- Holds a small gripper below a robot's tool plate, with its back upright and its jaws pointing sideways.
- Datum: the plate's underside, and the gripper's back face.
- Plate: two M4 threads, 18 mm behind the back face and 18 mm apart.
- Gripper: 28 mm wide and 42 mm high, its middle 25 mm below the plate. In its back are two M4 threads, one above the other, 9 mm either side of the middle.
- Gripper with claws: 0.2 kg, centre 39 mm ahead of its back. It holds 0.5 kg at 82 mm. Count three times the weight for quick stops, in any direction.
- The plate ends 44 mm behind the back face. A tool changer stands beside the gripper, 21 mm from its middle.
- One per robot, 600 a year; dry hall.

Two faces at right angles, each with two screws, make an angle of sheet metal. I use 3 mm 5052-H32, which bends round an inside radius of 3 mm without cracking, laser cut, bent once and painted.

It is 30 mm wide, a little more than the gripper. The foot reaches 26 mm back from the gripper's face, well inside the plate's edge at 44 mm. The leg is 46 mm high, so it ends level with the gripper's lower edge and backs all but its top 2 mm, where the bend begins. All four holes are 4.5 mm. The leg's upper hole lies 16 mm below the plate, clear of the bend and of the foot's screw heads.

The worst section is through the foot's two holes. The moment is 3 × 9.81 × (0.5 × 100 + 0.2 × 57) = 1810 N mm, over (30 − 9) × 3² / 6 = 31.5 mm³, or 57 MPa. That is about a third of the yield strength.

CAD program (build123d, mm):

```python
"""Claw bracket."""

from types import SimpleNamespace
from build123d import *

FLANGE_DROP = 170
TOOL_PLATE_THICK = 12
CLAW_AT = (-14, 52, -207)
CLAW_BODY = (44, 28, 42)
BRACKET_THICK, BRACKET_FOOT, BRACKET_PITCH = 3, 26, 18
CLEARANCE = {2: 2.4, 2.5: 2.9, 3: 3.4, 4: 4.5, 5: 5.5, 6: 6.6, 8: 9}


def outline(points, plane=Plane.XZ):
    return Face(Wire.make_polygon([plane.from_local_coords(p) for p in points]))


def sheet(base, thick, flap=None, at=0.0, width=0.0, angle=90, radius=None):
    return SimpleNamespace(base=base, thick=thick, flap=flap, at=at, width=width, angle=angle, radius=radius or thick)


TOOL_FACE = -FLANGE_DROP - TOOL_PLATE_THICK
BRACKET_SCREWS = [(CLAW_AT[0] - 18, CLAW_AT[1] + way * BRACKET_PITCH / 2) for way in (-1, 1)]


def claw_bracket_blank():
    """Drawn upside down: z = 0 is the foot's face against the tool plate, and z points down from there. x = 0 is the face that carries the gripper."""
    width, bend = CLAW_BODY[1] + 2, 2 * BRACKET_THICK
    with BuildSketch() as foot:
        with Locations((-bend, 0)):
            Rectangle(BRACKET_FOOT - bend, width, align=(Align.MAX, Align.CENTER))
        with Locations(*[(x - CLAW_AT[0], y - CLAW_AT[1]) for x, y in BRACKET_SCREWS]):
            Circle(CLEARANCE[4] / 2, mode=Mode.SUBTRACT)
    middle = TOOL_FACE - CLAW_AT[2] - bend
    with BuildSketch() as leg:
        Rectangle(middle + CLAW_BODY[2] / 2, width, align=(Align.MIN, Align.CENTER))
        with Locations((middle - BRACKET_PITCH / 2, 0), (middle + BRACKET_PITCH / 2, 0)):
            Circle(CLEARANCE[4] / 2, mode=Mode.SUBTRACT)
    return sheet(foot.sketch, BRACKET_THICK, leg.sketch, -bend, width)


blank = claw_bracket_blank()

with BuildPart() as piece:
    extrude(blank.base, blank.thick, dir=(0, 0, 1))
    if blank.flap:
        hinge = Axis((blank.at, 0, blank.thick + blank.radius), (0, -1, 0))
        edge = outline([(-blank.width / 2, 0), (blank.width / 2, 0), (blank.width / 2, blank.thick), (-blank.width / 2, blank.thick)], Plane.YZ.offset(blank.at))
        revolve(edge, hinge, blank.angle)
        add(Solid.extrude(blank.flap.face().translate((blank.at, 0, 0)), (0, 0, blank.thick)).rotate(hinge, blank.angle))

result = piece.part
```
